A drone's tubular landing gear is held up against the frame at four places, and this piece closes each joint from below. The leg there is a level 28 mm tube with a solid core, crossed on its centreline by two upright M6 socket-head bolts 23 mm apart, and an upper half already fills the space above the tube down to 0.5 mm over its axis. Landing loads go into the upper half, so this one carries the bolts' clamping force and, in flight, up to about 10 kg of hanging weight, in rain and dust; 400 a year.

The hanging weight is small, so clamping shapes the piece: it must spread two bolt heads onto a round tube. I mill it from 6061-T6 with a 28 mm half bore that fits the tube.

It ends 0.5 mm below the tube's axis. With the upper half doing the same above, a 1 mm gap stays open, and the bolts pull both halves onto the tube and not onto each other.

The length of 42 mm leaves 4.5 mm beyond each 10 mm bolt head. The width is 34 mm, 3 mm more than the tube on each side. Under the tube 3 mm of metal remain; the solid core lets the bolts be pulled tight without crushing anything.

The lower edges are cut off by 9 mm at 45°, which saves weight and leaves a flat 16 mm wide for the heads. The bolt holes are 6.6 mm.

The part in build123d (millimetres):

```python
"""Saddle cap."""

from collections import namedtuple
from build123d import *

BEAM_BOLTS = (11, 34)  # the two bolts, from the end of the frame's beam above; only their distance of 23 counts here
CLAMP_GAP = 0.5
LEG_D = 28
SADDLE, SADDLE_UNDER = (34, 42), 17
ON = (Align.CENTER, Align.CENTER, Align.MIN)
UNDER = (Align.CENTER, Align.CENTER, Align.MAX)
DOWN = (0, 0, -1)
BACK = (0, 1, 0)
SMA, G18, G14 = 6.35, 9.728, 13.157
PITCH = {3: 0.5, 4: 0.7, 5: 0.8, 6: 1, 8: 1.25, 10: 1, 12: 1.5, 16: 1.5, 30: 1.5, SMA: 0.706, G18: 0.907, G14: 1.337}  # metric: coarse to M8, then fine
Bore = namedtuple("Bore", "place d depth kind seat sink")


def facing(point, way):
    """A place whose z points out of a face."""
    return Location(Plane(origin=point, z_dir=way))


def both_sides(half):
    """A whole outline from the points of its right half."""
    return [*half, *[(-x, *rest) for x, *rest in reversed(half) if x]]


def bores(points, way, d, depth, kind="through", seat=0, sink=0):
    """Like holes. kind: through, blind, ream, dowel (reamed blind), tap (blind) or thread (tapped through); seat, sink: a counterbore."""
    return [Bore(facing(point, way), d, depth, kind, seat, sink) for point in points]


def drill(holes):
    for hole in holes:
        with Locations(hole.place):
            if hole.seat:
                Cylinder(hole.seat / 2, hole.sink, align=UNDER, mode=Mode.SUBTRACT)
            Cylinder(hole.d / 2, hole.depth, align=UNDER, mode=Mode.SUBTRACT)
            if hole.kind == "tap":
                Cylinder((hole.d - PITCH[hole.d]) / 2, hole.depth + 2 * PITCH[hole.d], align=UNDER, mode=Mode.SUBTRACT)
            if hole.kind == "dowel":
                r = hole.d / 2 - 0.1
                Cylinder(r, hole.depth + 0.5, align=UNDER, mode=Mode.SUBTRACT)
                with Locations((0, 0, -hole.depth - 0.5)):
                    Cone(0, r, 0.6 * r, align=UNDER, mode=Mode.SUBTRACT)


def rod(start, way, d, length, mode=Mode.ADD):
    with Locations(facing(start, way)):
        Cylinder(d / 2, length, align=ON, mode=mode)


def shape(points, plane=Plane.XY, radius=0):
    """A sketch of one outline; a third number at a point rounds that corner."""
    with BuildSketch(plane) as sketch:
        Polygon(*[point[:2] for point in points], align=None)
        for point in points:
            if r := point[2] if len(point) > 2 else radius:
                fillet(sketch.vertices().sort_by_distance((*point[:2], 0))[0], r)
    return sketch.sketch


SADDLE_HALF, SADDLE_BOLTS = SADDLE[0] / 2, [(0, way * (BEAM_BOLTS[1] - BEAM_BOLTS[0]) / 2) for way in (1, -1)]
SADDLE_CAP_HOLES = bores([(x, y, -SADDLE_UNDER) for x, y in SADDLE_BOLTS], DOWN, 6.6, SADDLE_UNDER - LEG_D / 2 + 1)
outline = [(SADDLE_HALF - 9, -SADDLE_UNDER), (SADDLE_HALF, 9 - SADDLE_UNDER), (SADDLE_HALF, -CLAMP_GAP)]
holes = SADDLE_CAP_HOLES

with BuildPart() as part:
    extrude(shape(both_sides(outline), Plane.XZ), SADDLE[1] / 2, both=True)
    rod((0, -SADDLE[1] / 2, 0), BACK, LEG_D, SADDLE[1], Mode.SUBTRACT)
    drill(holes)

result = part.part
```
